Needed 2,000 times a year, this is the motor-side half of the split outer ring of a robot joint's output bearing, which takes a tilting moment of 81.9 N m on 36 crossed rollers, 4 mm in diameter, on a 47 mm circle. Measured from its seat on the gearbox housing, the rollers' plane is at 11 mm and the front half's face at 9 mm, with a 58 mm bore 2.5 mm deep, chamfered 0.4 mm at its mouth, to centre on; the housing's 56 mm spigot stands 4.5 mm high, with an O-ring of 1 mm cord round its foot, and the gear's cup, 49.7 mm across, turns inside it and reaches 2.35 mm past the seat. Twelve M3 screws pass through on a 64 mm circle, at 22.5° steps with every fourth place left for an M2 x 10 screw whose head must lie below the seat, the inner ring is 46 mm across, and all of it goes through a 72 mm bore.

Half the rollers carry each way, so the worst one takes 4 × 81.9 / (0.047 × 18) = 387 N along the axis, or about 550 N square to its track. That line contact calls for 100Cr6, hardened at the raceway and ground. The ring is hollow, so it is turned from bearing tube.

It is 70 mm outside, which leaves 1 mm a side in the 72 mm bore. The raceway is one flank of a 90° vee, with a relief at its bottom where the wheel runs out. A spigot 2 mm high, ground in one holding with the raceway, centres the front half. The fillet at its root is 0.3 mm, and ends 0.11 mm short of the edge of the front half's 0.4 mm chamfer. A fillet of 0.5 mm, as in the recess, would stand 0.008 mm high at that edge and keep the ground faces apart: the vee would open by 0.006 mm, and the rollers would lose their 0.003 mm of preload.

The 56 mm recess is 5 mm deep, 0.5 mm more than the housing's spigot, so the ring seats on its face. A step 0.75 mm deep squeezes the 1 mm O-ring by a quarter. The M2 heads sink into counterbores 2.5 mm deep and stay 0.5 mm below the seat.

The model, in build123d:

```python
"""Rear outer ring, built about Z with the motor toward -Z and the front half toward +Z.
Heights count from the back of the housing's flange, so the ring's seat is at z = 20.5."""

import math
from build123d import *

EDGE = 0.3  # usual edge break
FILLET_R = 0.5  # inside corners of hardened pieces
SEAM = 0.2  # edge break where two rings meet
MOUTH = 0.2  # countersink of drilled and tapped holes, a side
PILOT_PLAY = 0.02  # comes off each ground pilot and spigot
SEAT_Z = 20.5
SPIGOT_D = 56
BEARING_D = 70
SPLIT_Z = 29.5  # the halves of the outer ring meet here, on ground faces with a film of flange sealant
REGISTER_D, REGISTER_H = 58, 2  # the rear half's spigot centres the front half; each is ground in one holding with its raceway
REGISTER_ROOT_R = 0.3  # stays inside the 0.4 chamfer at the front half's mouth, so that the ground faces meet
RACE_Z = SPLIT_Z + REGISTER_H  # the rollers' plane
ROLLER_PCD = 47
ROLLER_D = 4
RACE_PRELOAD = 0.003  # the vees are ground so much under the rollers, and each bearing is gauged and gets the grade of roller that keeps it so
RING_GAP = 0.5  # from the rollers' circle to each ring
RACE_RELIEF_W = 1  # run-out of the wheel at the bottom of each vee
ORING_SEAT_W = 1.4
ORING_SEAT_DEPTH = 0.75
RECESS_Z = 25.5  # the rear ring's recess clears the cup's bottom
SCREW_PCD, SCREW_PLACES, SCREW_GROUPS = 64, 16, 4  # every fourth place is left out
SCREW_HOLE_D = 3.4
JOIN_HOLE_D, JOIN_BORE_D, JOIN_BORE_DEPTH = 2.4, 4.1, 2.5


def polar(pcd, angle):
    return pcd / 2 * math.cos(math.radians(angle)), pcd / 2 * math.sin(math.radians(angle))


def spaced(count, start=0):
    return [start + 360 * k / count for k in range(count)]


SCREW_STEP = 360 / SCREW_PLACES
JOIN_HOLES = SCREW_PCD, spaced(SCREW_GROUPS, SCREW_STEP)
SCREW_HOLES = SCREW_PCD, [a + SCREW_STEP * k for a in JOIN_HOLES[1] for k in range(1, SCREW_PLACES // SCREW_GROUPS)]


def at(pattern, z, flipped=False):
    """The places of a hole pattern at height z; flipped ones look toward the motor."""
    return [Location((*polar(pattern[0], a), z), (180 * flipped, 0, 0)) for a in pattern[1]]


def contour(corners):
    """A closed half section with its corners broken, as (r, z, radius of the arc that leads there, + to the left, or 0).
    A corner is (diameter, z), (diameter, z, "C", chamfer) or (diameter, z, "R", radius)."""
    points, nodes = [Vector(c[0] / 2, c[1]) for c in corners], []
    for k, (here, corner) in enumerate(zip(points, corners)):
        kind, size = corner[2:] or ("", 0)
        back, on = (points[k - 1] - here).normalized(), (points[(k + 1) % len(points)] - here).normalized()
        leg = size / math.tan(math.radians(back.get_angle(on)) / 2) if kind == "R" else size
        nodes.append((*tuple(here + back * leg)[:2], 0))
        if kind:
            nodes.append((*tuple(here + on * leg)[:2], math.copysign(size, on.cross(back).Z) * (kind == "R")))
    return nodes


def half_section(corners):
    """The sketch that a turned piece is revolved from."""
    nodes = contour(corners)
    with BuildSketch(Plane.XZ) as sketch:
        with BuildLine():
            for start, end in zip([nodes[-1], *nodes], nodes):
                if end[2]:
                    RadiusArc(start[:2], end[:2], -end[2])
                else:
                    Line(start[:2], end[:2])
        make_face()
    return sketch.sketch


def sunk_hole(d, depth=None):
    CounterSinkHole(d / 2, d / 2 + MOUTH, depth, 90)


RACE_DEPTH = (ROLLER_D - RACE_PRELOAD) / math.sqrt(2)  # from the rollers' circle to the point of each vee
RACE_SPAN = RACE_DEPTH - RING_GAP  # half the width of a vee at the ring's face
RACE_FOOT = RACE_DEPTH - RACE_RELIEF_W / 2  # where its flanks run into the relief
RING_BORE_D = ROLLER_PCD + 2 * RING_GAP
REAR_RING_SECTION = {
    "seat": (SPIGOT_D + 2 * ORING_SEAT_W, SEAT_Z),
    "back": (BEARING_D, SEAT_Z, "C", SEAM),
    "split": (BEARING_D, SPLIT_Z, "C", SEAM),
    "spigot root": (REGISTER_D - PILOT_PLAY, SPLIT_Z, "R", REGISTER_ROOT_R),
    "spigot": (REGISTER_D - PILOT_PLAY, RACE_Z, "C", SEAM),
    "relief": (ROLLER_PCD + 2 * RACE_DEPTH, RACE_Z),
    "relief foot": (ROLLER_PCD + 2 * RACE_DEPTH, RACE_Z - RACE_RELIEF_W / 2),
    "race foot": (ROLLER_PCD + 2 * RACE_FOOT, RACE_Z - RACE_RELIEF_W / 2),
    "race": (RING_BORE_D, RACE_Z - RACE_SPAN),
    "bore": (RING_BORE_D, RECESS_Z, "C", EDGE),
    "recess": (SPIGOT_D, RECESS_Z, "R", FILLET_R),
    "register": (SPIGOT_D, SEAT_Z + ORING_SEAT_DEPTH, "C", SEAM),
    "o-ring": (SPIGOT_D + 2 * ORING_SEAT_W, SEAT_Z + ORING_SEAT_DEPTH),
}

with BuildPart() as ring:
    revolve(half_section([*REAR_RING_SECTION.values()]), Axis.Z)
    with Locations(*at(SCREW_HOLES, SEAT_Z, True)):
        sunk_hole(SCREW_HOLE_D)
    with Locations(*at(JOIN_HOLES, SEAT_Z, True)):
        CounterBoreHole(JOIN_HOLE_D / 2, JOIN_BORE_D / 2, JOIN_BORE_DEPTH)

result = ring.part
```
